Housing for the torque amplifier on the side of a nutrunner spindle, 400 a year, in oil mist. x runs rearward from the front fixing screw, y sideways, heights from the spindle's axis.

- It sits on a saddle of 32 mm radius, 40 mm wide, with M3 threads at x = 0 and 16 and a 6 mm lead hole at x = 8.5, all at y = 0. A silicone sleeve, 6.5 mm across, is squeezed into the lead hole and stands up through the case's floor.
- Flanges stand at x = -7 and x = 40.
- Two M8 bolt tips reach x = -1 at height 30.4, y = ±22.9.
- Board: 34 x 27 x 1.6 mm, from x = -2 to 32, with M2 screws at (1.5, 10), (1.5, -10) and (21.5, -10). The fixing screws' heads, 1.65 mm high, lie under it.
- Two 3 mm leads leave rearward at y = -3 and 9, height 40.4, and must come out with their plugs on.
- Lid: 44 x 36.9 x 1.5 mm, with ribs that take M2.5 screws from both sides at x = 7 and 30, height 42.5.

The underside must fit a cylinder and the inside must hold a board over two screw heads. Both shapes come straight from one block of 6061, milled and then anodised black.

The case is 44 x 40 mm with 1.5 mm walls. Its floor is 2.5 mm thick at the thinnest place, above the saddle's crown. Three ledges left standing 3 mm above that floor carry the board, so the 1.65 mm heads clear it and no loose spacers are needed. The M2 threads go into the thick metal beneath the ledges.

At the two front lower corners, 9.5 mm reliefs 6 mm deep leave 1 mm beyond the bolts' tips.

The leads pass 5 mm grommet holes that open upward through 4 mm slots, so a lead lifts out with its plug and grommet. The end walls stop 1.5 mm lower than the sides: the lid lies on them, between the side walls that its screws pass through.

The milled case doesn't keep oil mist out by itself. At assembly, silicone shuts the lid's joints, the slots and the sleeve in the lead hole, and the board is lacquered.

CAD program (build123d, mm):

```python
"""Preamp case. x = 0 is its middle, 16 mm behind the front fixing screw; z = 0 is the spindle's axis, and z points out to the lid.

CASE_AT, CASE_SCREWS_AT, GAUGE_HOLE_AT and CASE_LID_SCREWS_AT count from the spindle's mounting face, 20 mm ahead of that screw.
"""

from math import acos, cos, radians, sin, tan
from build123d import *

THREAD_PITCH = {2: 0.4, 2.5: 0.45, 3: 0.5, 4: 0.7, 5: 0.8, 8: 1.25}
CLEARANCE_HOLE = {2: 2.2, 2.5: 2.9, 3: 3.4, 4: 4.5, 5: 5.5, 8: 9}


def polar(radius, angle):
    return radius * cos(radians(angle)), radius * sin(radians(angle))


def oblong(x0, x1, y0, y1, *edge):
    return [(x1, y1, *edge), (x0, y1, *edge), (x0, y0, *edge), (x1, y0, *edge)]


BOLT_CIRCLE = 76
BOLT_ANGLE = 37
CORNER_BOLTS = [polar(BOLT_CIRCLE / 2, side * BOLT_ANGLE) for side in (1, -1)]  # height and y of the M8 bolts' tips
SADDLE_R = 32
GAUGE_HOLE_AT, CASE_SCREWS_AT = 28.5, (20, 36)
BUSH_D = 6.5
CASE_AT, CASE_LEN, CASE_WIDTH, CASE_TOP, CASE_WALL, CASE_FLOOR = 36, 44, 40, 46, 1.5, 34.5
CASE_POCKET = oblong(CASE_WALL - CASE_LEN / 2, CASE_LEN / 2 - CASE_WALL, CASE_WALL - CASE_WIDTH / 2, CASE_WIDTH / 2 - CASE_WALL, "R3.2")
BOLT_RELIEF_D, BOLT_RELIEF_LEN = 9.5, 6  # room for the tips of the fixture's bolts
CASE_LID_SCREWS_AT, CASE_LID_SCREW_HEIGHT = (27, 50), 42.5
GROMMET_HOLE = 5
GROMMET_SLOT = 4
LEAD_HEIGHT = 40.4
LEAD_OFFSETS = (-3, 9)
BOARD_AT = 37.5
BOARD_TAP = 4.2
BOARD_SCREWS = [(-14.5, 10), (-14.5, -10), (5.5, -10)]
WELL_X, WELL_Y, LEDGE_Y, CORNER_LEDGE_X, SIDE_LEDGE_X = *CASE_POCKET[0][:2], 7.5, -12, (3, 8)
CASE_WELL = [(WELL_X, WELL_Y, "R3.2"), (CORNER_LEDGE_X, WELL_Y, "R3.2"), (CORNER_LEDGE_X, LEDGE_Y, "R1"), (-WELL_X, LEDGE_Y, "R3.2"),
             (-WELL_X, -LEDGE_Y, "R3.2"), (CORNER_LEDGE_X, -LEDGE_Y, "R1"), (CORNER_LEDGE_X, -WELL_Y, "R3.2"), (SIDE_LEDGE_X[0], -WELL_Y, "R3.2"),
             (SIDE_LEDGE_X[0], -LEDGE_Y, "R1"), (SIDE_LEDGE_X[1], -LEDGE_Y, "R1"), (SIDE_LEDGE_X[1], -WELL_Y, "R3.2"), (WELL_X, -WELL_Y, "R3.2")]


def corners(points, closed=True):
    """Works out chamfers and radii: (x, y, r) for each end of a line (r = 0) or an arc (r > 0 turns left)."""
    path = []
    for k, (x, y, *edge) in enumerate(points):
        if not edge or not closed and k in (0, len(points) - 1):
            path.append((x, y, 0))
            continue
        here, size = Vector(x, y), float(edge[0][1:])
        back, ahead = ((Vector(*points[(k + step) % len(points)][:2]) - here).normalized() for step in (-1, 1))
        rounded = edge[0][0] == "R"
        reach = size / tan(acos(back.dot(ahead)) / 2) if rounded else size
        start, end = here + back * reach, here + ahead * reach
        if not path or (Vector(*path[-1][:2]) - start).length > 1e-6:
            path.append((start.X, start.Y, 0))
        path.append((end.X, end.Y, rounded * size * (1 if ahead.cross(back).Z > 0 else -1)))
    return path


def outline(points, plane=Plane.XY):
    path = corners(points)
    with BuildSketch(plane) as sketch:
        with BuildLine():
            for (*start, _), (*end, radius) in zip(path[-1:] + path, path):
                if radius:
                    RadiusArc(tuple(start), tuple(end), -radius)
                else:
                    Line(tuple(start), tuple(end))
        make_face()
    return sketch.sketch


def section(outside, bore=()):
    """The half section of a turned piece; both profiles run from front to rear."""
    bore = bore or [(0, outside[0][1]), (0, outside[-1][1])]
    return outline([(d / 2, *rest) for d, *rest in [*outside, *reversed(bore)]], Plane.XZ)


def hole(d, depth, counterbore=None, countersink=None, tapped=False):
    """What a drill takes out along -z. A tapped blind hole goes on for two pitches at its core size."""
    profile = [(d, 0), (d, -depth)]
    if counterbore:
        profile[:1] = [(counterbore[0], 0), (counterbore[0], -counterbore[1]), (d, -counterbore[1])]
    if countersink:
        profile[:1] = [(countersink + 0.2, 0.1), (d, (d - countersink) / 2)]
    if tapped:
        core, floor = d - THREAD_PITCH[d], -depth - 2 * THREAD_PITCH[d]
        profile += [(core, -depth), (core, floor)]
    with BuildPart() as cut:
        revolve(section(profile), axis=Axis.Z)
    return cut.part


def spots(points, z, down=False):
    return [Pos(x, y, z) * Rot(180 * down, 0, 0) for x, y in points]


def case_lid_screws(width):
    return [Pos(station - CASE_AT, side * width / 2, CASE_LID_SCREW_HEIGHT) * Rot(-90 * side, 0, 0) for station in CASE_LID_SCREWS_AT for side in (1, -1)]


with BuildPart() as case:
    Box(CASE_LEN, CASE_WIDTH, CASE_TOP, align=(Align.CENTER, Align.CENTER, Align.MIN))
    Cylinder(SADDLE_R, CASE_LEN, rotation=(0, 90, 0), mode=Mode.SUBTRACT)
    extrude(outline(CASE_POCKET, Plane.XY.offset(BOARD_AT)), CASE_TOP, dir=(0, 0, 1), mode=Mode.SUBTRACT)
    extrude(outline(CASE_WELL, Plane.XY.offset(CASE_FLOOR)), BOARD_AT - CASE_FLOOR, dir=(0, 0, 1), mode=Mode.SUBTRACT)
    with Locations(*[Pos(-CASE_LEN / 2, y, z) * Rot(0, -90, 0) for z, y in CORNER_BOLTS]):
        add(hole(BOLT_RELIEF_D, BOLT_RELIEF_LEN), mode=Mode.SUBTRACT)
    with Locations((0, 0, CASE_TOP)):
        Box(CASE_LEN, CASE_WIDTH - 2 * CASE_WALL, 2 * CASE_WALL, mode=Mode.SUBTRACT)  # the lid lies on the end walls
    for d, points in ((CLEARANCE_HOLE[3], [(station - CASE_AT, 0) for station in CASE_SCREWS_AT]), (BUSH_D, [(GAUGE_HOLE_AT - CASE_AT, 0)])):
        with Locations(*spots(points, CASE_FLOOR)):
            add(hole(d, 5), mode=Mode.SUBTRACT)
    with Locations(*spots(BOARD_SCREWS, BOARD_AT)):
        add(hole(2, BOARD_TAP, tapped=True), mode=Mode.SUBTRACT)
    with Locations(*[Pos(CASE_LEN / 2, y, LEAD_HEIGHT) * Rot(0, 90, 0) for y in LEAD_OFFSETS]):
        add(hole(GROMMET_HOLE, 2 * CASE_WALL), mode=Mode.SUBTRACT)
    with Locations(*[(CASE_LEN / 2, y, LEAD_HEIGHT) for y in LEAD_OFFSETS]):
        Box(4 * CASE_WALL, GROMMET_SLOT, CASE_TOP, align=(Align.CENTER, Align.CENTER, Align.MIN), mode=Mode.SUBTRACT)  # a lead lifts out with its plug and grommet
    with Locations(*case_lid_screws(CASE_WIDTH)):
        add(hole(CLEARANCE_HOLE[2.5], CASE_WALL), mode=Mode.SUBTRACT)

result = case.part
```
